- A spacer between two parallel plates in a robot hand; three of them set the gap in each hand.
- The plates' facing sides must stand 18 mm apart.
- An M3 screw passes through one plate and the post into a thread in the other plate, and clamps all three. Take its preload as 2 kN.
- Turning finger joints and 0.8 mm tendons come as near as 5.4 mm to the screw's axis. The post must not touch them.
- Finger pins cross the same gap, so the three posts in a hand must be equally long.
- Dry, inside covers. 120 a year.

Length is the only dimension that matters to the hand, so this is a turned tube with both ends faced square, 18 mm long.

The bore is 3.4 mm, the normal clearance for M3. An outside diameter of 7 mm leaves 1.9 mm to the nearest tendon or finger joint. Between the chamfers it also leaves 20 mm² of end face, so the screw's 2 kN presses with about 100 MPa. That is well within 6061, and the posts won't shorten under the screws.

The edges have 0.3 mm chamfers, so no burr holds the plates apart. The post needs no thread of its own: the long screw reaches the far plate, and there is only one joint to tighten at each post.

The model, in CadQuery:

```python
"""Bridge post."""

import cadquery as cq

LEAD_IN = 0.3
CLEARANCE = {2: 2.4, 2.2: 2.6, 2.5: 2.9, 3: 3.4, 4: 4.5, 5: 5.5, 6: 6.6, 8: 9}
BRIDGE_GAP = 18

bore = CLEARANCE[3]
outside = 7
width = BRIDGE_GAP
lead = LEAD_IN

ring = (
    cq.Workplane("XY")
    .circle(outside / 2)
    .circle(bore / 2)
    .extrude(width)
    .edges("%CIRCLE")
    .chamfer(lead)
)

result = ring
```
